Above the robot's base joint the wire bundle needs more height to twist in before it is gripped. Please design the hollow post that gives it.

The datum is the turret's pad, on the joint axis. The bundle is 19 mm thick. It starts to twist 210 mm below the pad and turns 170° each way; its thickest cable bears 530° a metre. A split gland grips it, with the middle of its grip 9 mm above your top face. The gland has a 56 mm flange, a 24 mm spigot 4 mm deep and four M4 screws on a 46 mm circle, at 45°.

From below, a fixed tube of 45 mm rises to 4 mm, and its liner, 44 mm across, to 8 mm. Your part turns round them. The pad has M4 threads on a 67 mm circle at 90°, 180° and 270°. At 0° a motor's flat side stands 31 mm from the axis. Loads are cable tugs only. 400 a year, indoors.

The twist sets the height. At 530° a metre, 170° needs 321 mm, and 210 mm lie below the pad. A 110 mm tower puts the grip at 119 mm, so 329 mm twist at 517° a metre. That is close to the limit, but inside it.

The post is turned from 6061 and anodised. Its body is 56 mm, to match the gland's flange. With a 36 mm bore the wall is 10 mm, and the gland's M4 threads sit in the middle of it.

At the foot the bore opens to 48 mm for 12 mm, which clears the fixed tube by 1.5 mm all round and the liner's top by 4 mm. A cone leads from there into the narrower bore, so plugs drawn up do not catch.

The foot is 76 mm by 5 mm. It would run into the motor, so it is milled flat at 29.5 mm, leaving 1.5 mm. That side has no screw.

CAD program (build123d, mm):

```python
"""Harness tower."""

import math
from dataclasses import dataclass, replace
from build123d import *

Z = Vector(0, 0, 1)
PITCH = {3: 0.5, 4: 0.7, 5: 0.8, 6: 1, 8: 1.25, 10: 1.5, 12: 1.75, 16: 2}
CLEARANCE = {3: 3.4, 4: 4.5, 5: 5.5, 6: 6.6, 8: 9, 10: 11, 12: 13.5, 16: 18}
LEAD_IN = 0.5
SHEET = 3.04


def polar(r, degrees):
    return r * math.cos(math.radians(degrees)), r * math.sin(math.radians(degrees))


def circle_of(pcd, count, start=0):
    return [polar(pcd / 2, start + 360 * k / count) for k in range(count)]


def point(place, x=0, y=0, z=0):
    return (place * Pos(x, y, z)).position


def heading(place, way=Z):
    return point(place, *way) - place.position


@dataclass(frozen=True)
class Screws:
    """A pattern of screws. The heads bear on the seat's XY plane, and the thread begins one grip below it."""

    seat: Location
    spots: list
    size: int
    length: float
    grip: float
    wall: float = 0  # thickness of the tapped wall, where the thread runs through it
    drilled: float = 0  # depth of a passage that goes on behind the thread
    kind: str = "Screw"

    def at(self, place):
        return replace(self, seat=place * self.seat)

    def seen_from(self, place):
        return self.at(place.inverse())

    def places(self, below=0):
        return [self.seat * Pos(x, y, -below) for x, y in self.spots]

    @property
    def thread_depth(self):
        return self.wall or math.ceil(self.length - self.grip + 1.5 * PITCH[self.size])

    @property
    def drill_depth(self):
        return self.wall or self.drilled or self.thread_depth + 2 * PITCH[self.size]

    @property
    def core(self):
        return round(self.size - PITCH[self.size] + 0.01, 1)

    def threads(self):
        return [{"male": False, "d": self.size, "pitch": PITCH[self.size], "from": point(p), "to": point(p, z=-self.thread_depth)} for p in self.places(self.grip)]


J1_HOLLOW = 48
TOWER, TOWER_BORE, TOWER_HEIGHT, TOWER_FOOT, TOWER_FLAT, TOWER_RECESS = 56, 36, 110, 76, 29.5, 12  # the flat clears the J1 motor
TOWER_SCREWS = Screws(Pos(0, 0, 5), circle_of(67, 4)[1:], 4, 12, 5)
HUB_GLAND_SCREWS = Screws(Pos(0, 0, 4), circle_of(46, 4, 45), 4, 8, 4, SHEET)
TOWER_GLAND_SCREWS = replace(HUB_GLAND_SCREWS, length=12, wall=0)


def outline(corners, plane=Plane.XY):
    """A polygon; a corner with a third number is rounded by that radius."""
    with BuildSketch(plane) as sketch:
        Polygon(*[c[:2] for c in corners], align=None)
        for x, y, radius in (c for c in corners if len(c) == 3):
            fillet(sketch.vertices().sort_by_distance((x, y, 0))[0], radius)
    return sketch.sketch


def turned(profile, place=Location(), mode=Mode.ADD):
    """Revolves a profile of (radius, height) about the Z of a place."""
    revolve(outline(profile, Plane(place * Plane.XZ.location)), Axis(place.position, heading(place)), mode=mode)


def rod(d, start, end, *places, mode=Mode.ADD):
    with Locations(*[p * Pos(0, 0, (start + end) / 2) for p in places or [Location()]]):
        Cylinder(d / 2, abs(end - start), mode=mode)


def bore(d, start, end, *places):
    rod(d, start, end, *places, mode=Mode.SUBTRACT)


def clearance_holes(screws, recess=0, height=0):
    bore(CLEARANCE[screws.size], -screws.grip, 0, *screws.places())
    if recess:
        bore(recess, 0, height, *screws.places())


def tapped_holes(screws):
    mouths = screws.places(screws.grip)
    bore(screws.size, -screws.thread_depth, 0, *mouths)
    if not screws.wall:
        bore(screws.core, -screws.drill_depth, 0, *mouths)


def steps(*rows, inside=False, edge=LEAD_IN):
    """A turned contour through rows of (diameter, from, to), with a lead-in at both ends."""
    contour = [(d / 2, z) for d, start, end in rows for z in (start, end)]
    (r0, z0), (r1, z1), lead = contour[0], contour[-1], edge if inside else -edge
    return [(r0 + lead, z0), (r0, z0 + edge), *contour[1:-1], (r1, z1 - edge), (r1 + lead, z1)]


def blank(outside, inside=()):
    """Revolves an outer contour and a bore, both listed with rising z."""
    turned([*outside, *(inside[::-1] or [(0, outside[-1][1]), (0, outside[0][1])])])


TOWER_OUTSIDE = steps((TOWER_FOOT, 0, TOWER_SCREWS.grip), (TOWER, TOWER_SCREWS.grip, TOWER_HEIGHT))
TOWER_INSIDE = steps((J1_HOLLOW, 0, TOWER_RECESS), (TOWER_BORE, TOWER_RECESS + 6, TOWER_HEIGHT), inside=True)
TOWER_THREADS = TOWER_GLAND_SCREWS.at(Pos(0, 0, TOWER_HEIGHT))

with BuildPart() as tower:
    blank(TOWER_OUTSIDE, TOWER_INSIDE)
    split(bisect_by=Plane.YZ.offset(TOWER_FLAT), keep=Keep.BOTTOM)
    clearance_holes(TOWER_SCREWS)
    tapped_holes(TOWER_THREADS)

result = tower.part
```
